Each belt axis of a soldering robot is tightened by a screw that draws the idler's yoke backward. I need the fixed piece that this screw pulls against.

Take the idler's axis as origin, with distances backward along the belt and heights from the bed. The yoke's rear face stands at 34 and moves 1.5 either way. It has an M3 thread on the centre line, 4 above the bed. The bed offers two M3 threads at 40, each 6.5 from the centre line, and ends at a closing plate at 46.2. The screw's hexagon head, 2 thick, must fit before that plate. Both belt strands together pull 210 N. The yoke is 22 wide, and the anchor should not be wider. Four go into each machine, 1,200 a year.

Space along the belt settles this part. With the yoke fully back at 35.5 and 2 kept for the screw head before 46.2, 8.7 remains. Square 6061 bar of 7.94 fits, and its middle height is already the 4 that the tension screw needs. So the piece is sawn from bar to the yoke's 22 and only drilled.

Two 3.4 holes go down to the bed and one crosses between them, with 3.1 of metal left on each side. All three are plain clearance holes: the thread is in the yoke, so turning the head draws it back.

Even without friction under the heads, 210 N puts only 105 N of shear on each M3 screw, about 21 MPa over its 5 mm² stress area. The pull stands 4 above the bed and tips the anchor about its front edge, 4 ahead of the screws, which adds 105 N of tension to each. Together that is about 42 MPa, still little for a steel screw.

The model, in CadQuery:

```python
"""Tension anchor. The origin is on the idler's axis; backward along the belt is -y, and the bed is at z = 5."""

import cadquery as cq

PLATE_8 = 7.94
CLEAR = {2.5: 2.9, 3: 3.4, 4: 4.5, 5: 5.5, 6: 6.6, 8: 9}
FLOOR = 5
YOKE_W = 22
YOKE_SLOTS = [(-6.5, -27), (6.5, -27)]
ANCHOR_Y = -40
ANCHOR_SCREWS = [(x, ANCHOR_Y) for x, _ in YOKE_SLOTS]

anchor = (
    cq.Workplane("XY", origin=(0, ANCHOR_Y, FLOOR))
    .box(YOKE_W, PLATE_8, PLATE_8, centered=(True, True, False))
    .faces(">Z")
    .workplane(origin=(0, 0, 0))
    .pushPoints(ANCHOR_SCREWS)
    .hole(CLEAR[3])
    .faces("<Y")
    .workplane(centerOption="CenterOfBoundBox")
    .hole(CLEAR[3])
)

result = anchor
```
